Between the rim of a chilled centrifuge bowl and the steel frame above it, something must keep heat and moist air out and press the bowl lightly down on its support. Measured from the bowl's axis, the rim is flat from 98.8 to 109 mm radius, and the frame, with a round opening of 99 mm radius, lies 2 mm above it once screwed down; the bowl gets as cold as -10 °C, with the frame near 25 °C. The part is fitted to the rim before the frame comes down, may get wet with condensation and 70% ethanol, and is needed 3,000 times a year, once per machine.

The gap is 2 mm and runs all the way round, and both its faces are sheet metal that won't be perfectly flat. I cut a ring from 3 mm self-adhesive closed-cell foam on a steel-rule die. Squeezed by 1 mm, a third of its thickness, it stays in touch where the gap varies, and its push keeps the bowl down.

Closed cells matter here, as an open foam would soak up condensation and then conduct heat. The ring runs from 99 to 109 mm radius, which is all the flat face that rim and frame share. At 2 mm thick and with the bowl at its coldest it passes about 0.04 x 0.0065 x 35 / 0.002 = 4.6 W; steel resting on steel would pass far more and make the frame sweat.

The adhesive holds the ring on the rim while the frame is lowered.

The model, in build123d:

```python
"""Rim seal."""

from build123d import *

BOWL_R = 93
BOWL_RIM = 109
RIM_SEAL = 3


def outline(*corners):
    """A face through corners (x, y) or (x, y, radius)."""
    area = sum(a[0] * b[1] - a[1] * b[0] for a, b in zip(corners, corners[1:] + corners[:1]))
    with BuildSketch() as face:
        Polygon(*[c[:2] for c in corners[::1 if area > 0 else -1]], align=None)
        for corner in corners:
            if len(corner) == 3:
                fillet(face.vertices().sort_by_distance(corner[:2])[0], corner[2])
    return face.sketch


def spun(section):
    """A section (radius, height) turned about z."""
    with BuildPart() as piece:
        with BuildSketch(Plane.XZ):
            add(section)
        revolve()
    return piece.part


def turned(*corners):
    return spun(outline(*corners))


outer = 2 * BOWL_RIM
inner = 2 * (BOWL_R + 6)
z0 = 0
z1 = RIM_SEAL

result = turned((inner / 2, z0), (outer / 2, z0), (outer / 2, z1), (inner / 2, z1))
```
